The working gap of a motor brake is only 0.2 mm, and this piece sets it when the brake is fitted, 5,000 times a year. It lies in a recess 60.2 mm across, under the brake's flat steel ring of 60 mm. Inside the recess is a 49 mm opening in which a 47 mm armature turns. Three M4 screws pass through at 26 mm radius, 120 degrees apart, and clamp everything together. The space to be filled is gauged on each motor. It is nominally 0.5 mm, and runs from 0.3 to 0.7 mm, to be matched in steps of 0.05 mm. Service staff may take it out and put it back.

The gap depends directly on this thickness, so the piece is made from hard-rolled strip, which comes in close, even gauges and doesn't dent when it is handled again. Stainless spring steel 301 also needs no coating, which would add to the thickness. The nominal ring is 0.5 mm thick, and one stamping tool cuts the whole range from strip of other gauges.

It is 59.8 mm outside, to drop into the 60.2 mm recess, and 50 mm inside, 1.5 mm clear of the armature all round.

The screws stand at 26 mm radius, so closed holes would break through the inner edge at 25 mm. Instead three slots, 4.8 mm wide, open inward. They leave a strip of 1.5 mm at the outside, which keeps the shim in one piece.

CAD program (CadQuery, mm):

```python
"""Brake shim. With the brake off, a depth gauge reads how far the armature stands over the ring's seat; the shim is that and the gap."""

import cadquery as cq

ARMATURE_ROOM = (49, 5)  # the armature's opening in the motor's rear cover: diameter, and a depth that is not used here
SCREW_WAY = 4.8  # width of the brake screws' ways past the armature
RING_D = 60
BRAKE_SHIM_T = 0.5  # between cover and ring, chosen from 0.3 to 0.7 in steps of 0.05 to set the brake's gap
BRAKE_SCREW_R = 26
BRAKE_ANGLES = [90, 210, 330]


def flat_ring(bore, outside, thickness):
    return cq.Workplane("XY").circle(outside / 2).circle(bore / 2).extrude(thickness)


BRAKE_SHIM_D = (ARMATURE_ROOM[0] + 1, RING_D - 0.2)

screw_ways = (
    cq.Workplane("XY")
    .polarArray(BRAKE_SCREW_R - SCREW_WAY / 2, BRAKE_ANGLES[0], 360, len(BRAKE_ANGLES))
    .slot2D(2 * SCREW_WAY, SCREW_WAY)
    .extrude(BRAKE_SHIM_T)
)

result = flat_ring(*BRAKE_SHIM_D, BRAKE_SHIM_T).cut(screw_ways)
```
